We need a model-aircraft servo's upper shell, which carries the output, covers the gears and bolts to the airframe. Datum: centre of its lower seam, z up, +y to the output. Sizes in mm.

- Shell below: 11.76 x 23.16, with 1.94 sockets, 0.95 deep, at x ±4.4, y 10.15. Four 1.0 screws rise at x ±4.4, y ±10.15 to z 2.65.
- Airframe: 2 mm screws, y ±14, face z 0.9.
- Output, y 5.4: wheels 9.7 to z 6.5, shoulder 5.0 to z 6.6, journal 4.0 to z 8.8, horn above. Its lug (radius 2.85 to 4.7, 30° wide, top z 7.3, neutral toward +y) must stop at ±90°.
- Gear pin 1.0, y −0.6, tip z 8.1; gears 9.6 to z 2.55, 3.8 to z 6.6.
- Motor pinion 2.4, y −6.2, to z 0.45.
- Label: 9.7 x 4.9 x 0.1, −y end.

Loads: 42 N on journal, 40 N on stop. 200,000 yearly.

The journal runs directly in the shell, so the bore needs length. A boss under the roof, the 0.95 mm roof and a raised collar together give 2.15 mm at 4.06 mm diameter. With 42 N on about 1.9 mm of contact the pressure is near 5.5 MPa, which greased ABS can carry.

ABS is injection moulded, parted under the tabs. A two-lobed tower follows the gears and rises to z 8.5; the rest of the roof stays at 4.9. Two ribs beside the bearing boss start 105° from neutral, so the lug, 15° to each side, stops at 90°.

The pin's tip enters a 1.02 mm socket, 1.55 mm deep. Two 1.9 mm spigots locate the shell, and the screws bite into 0.8 mm pilot holes.

The tabs are 1.0 mm thick and 32 mm overall, with closed 2.2 mm holes. The label lies in a recess 0.12 mm deep, below the surface.

The model, in CadQuery:

```python
"""Top case."""

import math
import cadquery as cq

case_w, case_l, corner_r = 12.0, 23.4, 1.2
draft_angle = 0.5
wall = 1.1
roof = 0.95
label_roof = 1.2
middle_h = 13.5
top_h = 4.9
tower_h = 8.5
edge_r = 0.4
inner_r = 0.3
seat_fit = 0.02  # on the diameter of the seats and journals that set the gears' centres
output_y, shaft_pitch = 5.4, 6.0
pin_y = output_y - shaft_pitch
big_lobe_r = 6.05
small_lobe_r, tower_edge_r, crease_r = 3.15, 0.5, 0.2
collar_d, collar_h, collar_r = 6.0, 0.4, 0.3
pin_boss_d, pin_boss_h, pin_boss_r = 2.0, 0.45, 0.3
dimple_y, dimple_d, dimple_depth, pip_d, pip_h = 1.5, 1.3, 0.2, 0.6, 0.15
tab_z, tab_t, tab_span, tab_root_w, tab_taper, tab_r, tab_edge_r = 0.9, 1.0, 32.0, 9.3, 9, 1.5, 0.15
mount_d, mount_pitch = 2.2, 28.0
label_y = -8.25
label_w = 9.7
label_l = 4.9
label_r = 0.3
label_margin, recess_depth = 0.25, 0.12
gear_room_r = 4.98
pinion_room_r = 2.15
socket_boss_d, bearing_boss_d, boss_h, socket_depth = 2.4, 5.4, 0.8, 1.55  # under the tower's ceiling
stop_angle = 24
spigot_d, spigot_h = 1.9, 0.8  # round the two rear screws
travel = 90  # each way from neutral
screw_x, screw_y = 4.4, 10.15
screw_hole_d, pilot_d, pilot_depth = 1.12, 0.8, 3.2
screw_boss = 1.45  # from the screw's axis to the inner faces of its corner block
bore_chamfer = 0.15
tower_ceiling = tower_h - roof
pin_d = 1.0
journal_d = 4.0
journal_fit = 0.06
lug_angle = 30
slope = math.tan(math.radians(draft_angle))
screw_places = [(i * screw_x, j * screw_y) for j in (-1, 1) for i in (-1, 1)]


def level(z, y=0):
    return cq.Workplane("XY", origin=(0, y, z))


def half_w(z):
    """Half the case's width at a height above the foot of the shell below; this part's lower seam is at middle_h."""
    return case_w / 2 - z * slope


def half_l(z):
    return case_l / 2 - z * slope


def polar(r, angle):
    return r * math.cos(math.radians(angle)), r * math.sin(math.radians(angle))


def gear_room_outline():
    """The gears' room at this part's lower seam, on the -y side of the output's axis."""
    x, y = half_w(middle_h) - wall, half_l(middle_h) - wall
    block_x, block_y = screw_x - screw_boss, screw_y - screw_boss
    return (
        level(0)
        .moveTo(-x, output_y)
        .lineTo(-x, -block_y)
        .lineTo(-block_x - wall, -block_y)
        .tangentArcPoint((-block_x, -block_y - wall), relative=False)
        .lineTo(-block_x, -y)
        .lineTo(block_x, -y)
        .lineTo(block_x, -block_y - wall)
        .tangentArcPoint((block_x + wall, -block_y), relative=False)
        .lineTo(x, -block_y)
        .lineTo(x, output_y)
        .close()
    )


def funnel(d, size, place):
    """The lead-in at the mouth of a hole that runs along +z."""
    return cq.Solid.makeCone(d / 2 + size, d / 2, size, cq.Vector(*place))


parting = middle_h + tab_z

# Tower over the two shafts: a big lobe with flat sides and a small lobe
flat_x = half_w(parting)
flat_y = math.sqrt(big_lobe_r**2 - flat_x**2)
crease_dy = (shaft_pitch**2 + small_lobe_r**2 - big_lobe_r**2) / (2 * shaft_pitch)
crease_x, crease_y = math.sqrt(small_lobe_r**2 - crease_dy**2), pin_y + crease_dy
arc_x, arc_y = polar(big_lobe_r, -35)[0], output_y + polar(big_lobe_r, -35)[1]
lobes = (
    cq.Sketch()
    .arc((flat_x, output_y + flat_y), (0, output_y + big_lobe_r), (-flat_x, output_y + flat_y))
    .segment((-flat_x, output_y + flat_y), (-flat_x, output_y - flat_y))
    .arc((-flat_x, output_y - flat_y), (-arc_x, arc_y), (-crease_x, crease_y))
    .arc((-crease_x, crease_y), (0, pin_y - small_lobe_r), (crease_x, crease_y))
    .arc((crease_x, crease_y), (arc_x, arc_y), (flat_x, output_y - flat_y))
    .segment((flat_x, output_y - flat_y), (flat_x, output_y + flat_y))
    .assemble()
    .vertices(">X or <X")
    .fillet(corner_r)
    .reset()
    .vertices("<Y")
    .fillet(crease_r)
    .reset()
)
collar = level(tower_h, output_y).circle(collar_d / 2).extrude(collar_h).faces(">Z").edges().fillet(collar_r)
pin_boss = level(tower_h, pin_y).circle(pin_boss_d / 2).extrude(pin_boss_h).faces(">Z").edges().fillet(pin_boss_r)
dimple = cq.Solid.makeCone(
    dimple_d / 2 - dimple_depth, dimple_d / 2, dimple_depth, cq.Vector(0, dimple_y, tower_h - dimple_depth)
)
tower = (
    level(tab_z)
    .placeSketch(lobes)
    .extrude(tower_h - tab_z, taper=draft_angle)
    .faces(">Z")
    .edges()
    .fillet(tower_edge_r)
    .union(collar)
    .union(pin_boss)
    .cut(dimple)
    .union(level(tower_h - dimple_depth, dimple_y).circle(pip_d / 2).extrude(pip_h))
)

# Mounting tabs
flank = [
    (tab_root_w / 2 - (y - half_l(parting)) * math.tan(math.radians(tab_taper)), y)
    for y in (half_l(parting) - wall, tab_span / 2)
]
side = [(x, -y) for x, y in reversed(flank)] + flank
tabs = (
    level(tab_z)
    .polyline(side + [(-x, -y) for x, y in side])
    .close()
    .extrude(tab_t)
    .edges("|Z")
    .edges(">Y or <Y")
    .fillet(tab_r)
    .cut(level(tab_z).rarray(1, mount_pitch, 1, 2).circle(mount_d / 2).extrude(tab_t))
    .faces(">Z")
    .edges()
    .fillet(tab_edge_r)
)

room = gear_room_outline().extrude(top_h - label_roof, taper=draft_angle).faces(">Z").edges().fillet(inner_r)
for y, r, height in (
    (pin_y, gear_room_r, top_h - roof),
    (output_y, gear_room_r, tower_ceiling),
    (pin_y, pinion_room_r, tower_ceiling),
):
    room = room.union(cq.Solid.makeCone(r, r - height * slope, height, cq.Vector(0, y, 0)))

outline = (
    cq.Sketch()
    .rect(2 * half_w(parting), 2 * half_l(parting))
    .vertices()
    .fillet(corner_r - parting * slope)
    .reset()
)
case = (
    level(tab_z)
    .placeSketch(outline)
    .extrude(top_h - tab_z, taper=draft_angle)
    .faces(">Z")
    .edges()
    .fillet(edge_r)
    .union(level(0).placeSketch(outline).extrude(tab_z))
    .union(tower)
    .union(tabs)
    .cut(room)
)

# Label recess
case = case.cut(
    level(top_h, label_y)
    .rect(label_w + 2 * label_margin, label_l + 2 * label_margin)
    .extrude(-recess_depth)
    .edges("|Z")
    .fillet(label_r + label_margin)
)

# Stops for the output gear's lug
reach = travel + lug_angle / 2
stops = level(tower_ceiling, output_y).circle(bearing_boss_d / 2).extrude(-boss_h)
for start in (90 + reach, 90 - reach - stop_angle):
    stops = stops.union(
        level(tower_ceiling, output_y)
        .lineTo(*polar(gear_room_r, start))
        .threePointArc(polar(gear_room_r, start + stop_angle / 2), polar(gear_room_r, start + stop_angle))
        .close()
        .extrude(-boss_h)
    )
case = case.union(stops)

# Output bearing, through the stops' boss, the roof and the collar
boss_z = tower_ceiling - boss_h
case = case.cut(
    level(boss_z, output_y).circle((journal_d + journal_fit) / 2).extrude(boss_h + roof + collar_h)
).cut(funnel(journal_d + journal_fit, bore_chamfer, (0, output_y, boss_z)))

# Socket for the gear pin
case = (
    case.union(level(boss_z, pin_y).circle(socket_boss_d / 2).extrude(boss_h))
    .cut(level(boss_z, pin_y).circle((pin_d + seat_fit) / 2).extrude(socket_depth))
    .cut(funnel(pin_d + seat_fit, bore_chamfer, (0, pin_y, boss_z)))
)

# Two hollow spigots set it on the shell below, beside the output
spigots = (
    level(0)
    .pushPoints(screw_places[2:])
    .circle(spigot_d / 2)
    .extrude(-spigot_h)
    .faces("<Z")
    .edges()
    .chamfer(bore_chamfer)
)
case = case.union(spigots).cut(
    level(0).pushPoints(screw_places[2:]).circle(screw_hole_d / 2).extrude(-spigot_h)
)

# Pilot holes for the case screws
case = case.cut(level(0).pushPoints(screw_places).circle(pilot_d / 2).extrude(pilot_depth))
for x, y in screw_places:
    case = case.cut(funnel(pilot_d, (screw_hole_d - pilot_d) / 2, (x, y, 0)))

result = case
```
